Where each corner post of our saw's frame meets the cross beam, the joint needs stiffening, and the whole machine must be lifted at these four corners. Two identical pieces go in each corner, 480 a year.

Datum is the inner corner between post and beam. The post's face rises 1130 mm from it, and the beam's top runs inward. Both are 180 mm wide with 16 mm corner radii, so only the middle 148 mm is flat.

The carriage's drive, at its peak and with the bridge at one end of the walls, puts about 5.4 kN m into each of the two nearest corners. The machine weighs 5.5 t. If two opposite corners carry it on slings 30° off the vertical, one piece may see 31 kN. The slings' shackles need an opening of at least 40 mm. Slurry runs over everything.

One flat plate can do both jobs. It is laser cut from 12 mm S235 and welded along both edges, and reaches 375 mm up the post and 210 mm along the beam. The post leg is longer because the bending comes down the post.

Both tips are cut square, 40 mm wide at the top and 55 mm high at the toe, so the welds don't end on a feather edge.

The 44 mm lifting hole sits 40 mm from the post and 260 mm up. That leaves 18 mm of plate beside the post and 32 mm to the sloping edge. Tearing out towards the slope would shear two strips: 31,000 / (2 x 32 x 12) = 40 MPa. The corner's bending, shared by two plates, gives 5,400,000 / (2 x 12 x 190² / 6) = 37 MPa on the 190 mm that are welded to the beam, so lifting governs.

The inner corner is cut off at 45°, 20 mm along each edge, because the weld between beam and post runs through it, a bead with legs of about 10 mm. A square corner would land on the bead and hold the plate about 5 mm off both faces. The cut clears the bead by 10 mm along each face, and leaves 355 mm of weld on the post and 190 mm on the beam.

CAD program (FreeCAD, mm):

```python
"""Gusset."""

import FreeCAD as App
import Part
from FreeCAD import Vector

GUSSET = [(0, 20), (0, 375), (-40, 375), (-210, 55), (-210, 0), (-20, 0)]  # the inner corner is cut off to clear the weld between beam and post
GUSSET_T, LIFT_HOLE, LIFT_HOLE_AT = 12, 44, (-40, 260)

outline = Part.makePolygon([Vector(x, y, -GUSSET_T / 2) for x, y in [*GUSSET, GUSSET[0]]])
gusset = Part.Face(outline).extrude(Vector(0, 0, GUSSET_T))
gusset = gusset.cut(Part.makeCylinder(LIFT_HOLE / 2, GUSSET_T + 2, Vector(*LIFT_HOLE_AT, -GUSSET_T / 2 - 1)))

result = gusset
Part.show(result)
```
